In a telescopic drive shaft, one carbon tube of 16 mm slides between two parallel ones of 14 mm whose axes are 38 mm apart. At the end of the middle tube we need a piece that is fixed to it and runs along the outer two, passing up to 18 Nm of torque between them. The outer tubes run in bought slit plastic bushes, 14 mm inside and 16 outside, which clip over a thickness of 18 mm. The shaft speeds up and slows down at every pick, dry, so keep it light. 60 a year.

The torque passes as a pair of forces on the outer tubes: 18 Nm / 38 mm = 474 N each. Over a bush 14 mm wide and 18 long that is 1.9 MPa, which a dry plastic bush can take.

So the part is a small plate of 6061, 60 x 24 x 18 mm, milled with round corners. Its thickness is the bushes' clip length. Three holes in a row are reamed in one set-up, because their spacing decides whether the shaft slides or binds: 16 mm for the two bushes, and 16.1 mm in the middle, where the extra 0.1 mm is room for glue round the tube.

The glue joint carries the same 18 Nm at 8 mm radius over 905 mm², or 2.5 MPa. The thinnest wall, between neighbouring holes, is just under 3 mm. The part is anodised black.

The part in OpenSCAD (millimetres):

```openscad
// Slider block.

$fn = 96;

eps = 0.01;

GLUE = 0.1;  // play of a bonded seat
BUSH_WALL = 1;
SLIDE_L = 60;
SLIDE_W = 24;
SLIDE_T = 18;
GUIDE_PITCH = 38;
GUIDE_D = 14;
MAST_D = 16;

// A flat rectangle about the origin with rounded corners.
module plate(w, h, r) {
    offset(r = r)
        square([w - 2 * r, h - 2 * r], center = true);
}

module bore(d, depth) {
    translate([0, 0, -eps])
        cylinder(d = d, h = depth + 2 * eps);
}

module slide_outline() {
    plate(SLIDE_L, SLIDE_W, SLIDE_W / 2 - 2);
}

module slider_block() {
    difference() {
        linear_extrude(SLIDE_T)
            slide_outline();
        for (s = [-1, 1])
            translate([s * GUIDE_PITCH / 2, 0, 0])
                bore(GUIDE_D + 2 * BUSH_WALL, SLIDE_T);
        bore(MAST_D + GLUE, SLIDE_T);
    }
}

slider_block();
```
